A small heat sink floats on the roof of a module cage, and something has to press it down. Heights are from the board, lengths from the cage's mouth, widths from the port's middle.

The sink runs from 12 to 53 mm. Its base top is at 10.65 mm and rises 0.3 mm with each module; it must never rise more than 0.5 mm. Ribs up to 12.75 mm high fill the middle out to ±8.3 mm, and side wings begin at ±10.1 mm. Each corner has a flat seat 5 mm long, from 3.2 to 9.8 mm out.

The cage is 19.15 mm wide and 59.2 mm long. Lugs at 10.7 and 56 mm on both walls are 1 mm wide, stand out 0.3 mm and have square lower ends at 7.3 mm. Latches in the walls swing outward below 6.2 mm.

The module should feel 5 to 15 N. Stay below 14.47 mm. It has to go on by hand, without tools, 100,000 times a year.

A frame that snaps over the cage can be spring, hold-down and stop in one piece. I make it from 0.2 mm stainless spring steel 301 in a progressive die.

The top has a 42.8 x 17.1 mm window for the ribs. Four tabs, 2.5 mm wide, reach from its ends down to the sink's seats. When free, their feet would lie 0.35 mm below the seats, so the sink is held down even with the port empty. The toes turn up to slide without scraping. The tab roots are filleted at 0.7 mm, because that is where the bending peaks.

The frame's narrow front strip twists along with the tabs and softens them. I estimate about 6 N on a module, to be tested.

Along the sink the sides are cut back to rails with their lower edge at 11.15 mm, which stops the lift at 0.5 mm. At the ends they run down to 6.2 mm, no lower than the latches' top edge, with 1.3 mm wide windows that catch under the lugs.

CAD program (CadQuery, mm):

```python
"""Sink clip."""

from math import atan2, cos, sin
import cadquery as cq

CAGE_W, CAGE_H, CAGE_L, CAGE_T = 18.65, 8.8, 58.9, 0.25
FLOOR_Z = 0.6
ROOF_Z = FLOOR_Z + CAGE_H + CAGE_T
LUG_X = (10.7, 56)
LUG_TIP = 7.3
RIDER_X = 32.5
RIDER_L = 41
RIDER_BASE = 1
LIFT_STOP = 0.5
CLIP_X, CLIP_T, CLIP_R, CLIP_Z = 9.2, 0.2, 0.8, 12.5
CLIP_WINDOW = (42.8, 17.1)
TAB_Y, TAB_W, TAB_KNEE, TAB_REACH, TAB_TOE, TAB_R = 5.8, 2.5, 1.2, 4.5, 0.7, 1.2
TAB_FILLET = 0.7
TAB_PRELOAD = 0.35  # about 6 N on a module
SKIRT_Z, SKIRT_GAPS, CATCH_W, CATCH_H = 6.2, (0.15, 0.5), 1.3, 1.6


def bar(width, height, r):
    """A bar along the clip, standing on the skirts' lower edge, its top edges rounded."""
    return (
        cq.Workplane("XY", origin=(CLIP_X, 0, SKIRT_Z))
        .box(CAGE_L - CLIP_X, width, height, centered=(False, True, False))
        .edges("|X and >Z")
        .fillet(r)
    )


def beside(points, d):
    """The corners of a line at distance d to the left of the one through the points."""
    angles = [atan2(z1 - z0, x1 - x0) for (x0, z0), (x1, z1) in zip(points, points[1:])]
    corners = []
    for (x, z), a, b in zip(points, angles[:1] + angles, angles + angles[-1:]):
        middle, reach = (a + b) / 2, d / cos((b - a) / 2)
        corners.append((x - reach * sin(middle), z + reach * cos(middle)))
    return corners


t, top, y = CLIP_T, CLIP_Z - CLIP_T / 2, CAGE_W / 2 + CAGE_T + CLIP_T / 2
seat = ROOF_Z + RIDER_BASE
foot = seat + t / 2 - TAB_PRELOAD - 0.15  # the foot's radius takes the 0.15

clip = bar(2 * y + t, CLIP_Z - SKIRT_Z, CLIP_R + t).cut(
    bar(2 * y - t, CLIP_Z - SKIRT_Z - t, CLIP_R)
)

# the skirts clear the sink, and catch under the cage's lugs
clearance = cq.Workplane(
    "XY", origin=(RIDER_X - RIDER_L / 2 - SKIRT_GAPS[0], 0, SKIRT_Z)
).box(
    RIDER_L + sum(SKIRT_GAPS),
    2 * CAGE_W,
    seat + LIFT_STOP - SKIRT_Z,
    centered=(False, True, False),
)
catches = (
    cq.Workplane("XZ", origin=(0, CAGE_W, 0))
    .pushPoints([(x, LUG_TIP + CATCH_H / 2) for x in LUG_X])
    .rect(CATCH_W, CATCH_H)
    .extrude(2 * CAGE_W)
)
clip = clip.cut(clearance).cut(catches)

# filleted at the tabs' roots
window = (
    cq.Sketch()
    .rect(*CLIP_WINDOW)
    .rarray(CLIP_WINDOW[0], 2 * TAB_Y, 2, 2)
    .rect(2 * TAB_FILLET + t / 2, TAB_W, mode="s")
    .reset()
    .vertices("<X or >X")
    .fillet(TAB_FILLET)
)
clip = clip.cut(
    cq.Workplane("XY", origin=(RIDER_X, 0, top - t)).placeSketch(window).extrude(2 * t)
)

line = [(0, top), (TAB_KNEE, top), (TAB_REACH, foot), (TAB_REACH + TAB_TOE, foot + 0.25)]
upper, lower = beside(line, t / 2), beside(line, -t / 2)
tab = (
    cq.Workplane("XZ", origin=(0, TAB_W / 2, 0))
    .polyline(upper + lower[::-1])
    .close()
    .extrude(TAB_W)
)
for (x, z), r in (
    (upper[1], TAB_R + t),
    (lower[1], TAB_R),
    (upper[2], TAB_R),
    (lower[2], TAB_R + t),
):
    tab = tab.edges(cq.selectors.NearestToPointSelector((x, 0, z))).fillet(r)

for way, turn in ((-1, 180), (1, 0)):
    root = RIDER_X - way * CLIP_WINDOW[0] / 2
    turned = tab.rotate((0, 0, 0), (0, 0, 1), turn)
    for tab_y in (-TAB_Y, TAB_Y):
        clip = clip.union(turned.translate((root, tab_y, 0)))

result = clip
```
